Two posts carry the neck and head of a guide robot; please design one. Measure from the middle of its foot, with y pointing back.

It stands on a plate at z = 0 and carries another at z = 748. Both have 5.5 mm holes at y = ±10 for M5 screws that reach up to 12 mm into the post. M5 brackets grip its front and back at z = 18 and its front at z = 240. An equipment plate is screwed to the front at z = 318, 474 and 608.

A 2 mm shelf, with a cut-out of 20.8 × 40.8 mm round the post, must come to rest with its underside at z = 258 before anything is tightened. Behind the post there is free room.

A backward push on the head acts 1,096 mm above the foot, with 20 N for each post. We build 2,000 posts a year.

Screws along the front and back and in both ends suit a slotted profile from stock: 20 × 40 mm, 6063-T6, with 6 mm slots. It passes the shelf's cut-out with 0.4 mm all round. Sawing to 748 mm gives the post its form, and no bracket needs a hole of its own.

The 40 mm side lies along the push. At the foot 20 × 1.096 = 22 N m acts; with about 51,000 mm⁴ the stress is 22,000 × 20 / 51,000 = 9 MPa.

The profile's two cores lie at y = ±10. They are tapped M5, 15 mm deep at both ends, so the screws can't bottom.

Slots give no height, so the shelf needs a fixed rest. A reamed hole of 4.97 mm at z = 255.5 runs from the back slot's floor into the hollow. A 5 mm dowel pressed into it has its top at z = 258.

CAD program (CadQuery, mm):

```python
"""Upright."""

import cadquery as cq

SLOT_Z1 = 242
UPRIGHT_W = 20
UPRIGHT_D = 40
CORE_Y = 10
CORE_D = 4.2
CORE_THREAD = 15
WAIST_PLATE_Z = 500
PLATE_Z0 = 990
STOP_PIN_D = 5
SIDES = (-1, 1)

UPRIGHT_L = PLATE_Z0 - SLOT_Z1
STOP_HOLE_D = STOP_PIN_D - 0.03
DATUM_Z = WAIST_PLATE_Z - STOP_PIN_D / 2

cores = [(0, s * CORE_Y) for s in SIDES]


def prism(points):
    return cq.Workplane("XY").polyline(points).close().extrude(UPRIGHT_L)


def upright_profile():
    slot = [(3.1, -1), (3.1, 1.8), (5.5, 1.8), (5.5, 3.4), (2.8, 6.1)]
    void = [(8.2, 2.7), (6.1, 2.7), (2.7, 6.1), (-2.7, 6.1), (-6.1, 2.7), (-8.2, 2.7)]
    mouths = [(0, s * UPRIGHT_D / 2, 90 + s * 90) for s in SIDES] + [(s * UPRIGHT_W / 2, t * CORE_Y, s * 90) for s in SIDES for t in SIDES]
    body = (
        cq.Workplane("XY")
        .rect(UPRIGHT_W, UPRIGHT_D)
        .extrude(UPRIGHT_L)
        .edges("|Z")
        .fillet(1.5)
    )
    groove = prism(slot + [(-u, v) for u, v in slot[::-1]])
    for x, y, angle in mouths:
        body = body.cut(groove.rotate((0, 0, 0), (0, 0, 1), angle).translate((x, y, 0)))
    body = body.cut(prism(void + [(-x, -y) for x, y in void]))
    return body.cut(cq.Workplane("XY").pushPoints(cores).circle(CORE_D / 2).extrude(UPRIGHT_L))


threads = cq.Workplane("XY").pushPoints(cores).circle(5 / 2).extrude(CORE_THREAD)

# from the back into the hollow
datum_hole = (
    cq.Workplane("XZ", origin=(0, UPRIGHT_D / 2, DATUM_Z - SLOT_Z1))
    .circle(STOP_HOLE_D / 2)
    .extrude(UPRIGHT_D / 2)
)

result = (
    upright_profile()
    .cut(threads)
    .cut(threads.translate((0, 0, UPRIGHT_L - CORE_THREAD)))
    .cut(datum_hole)
)
```
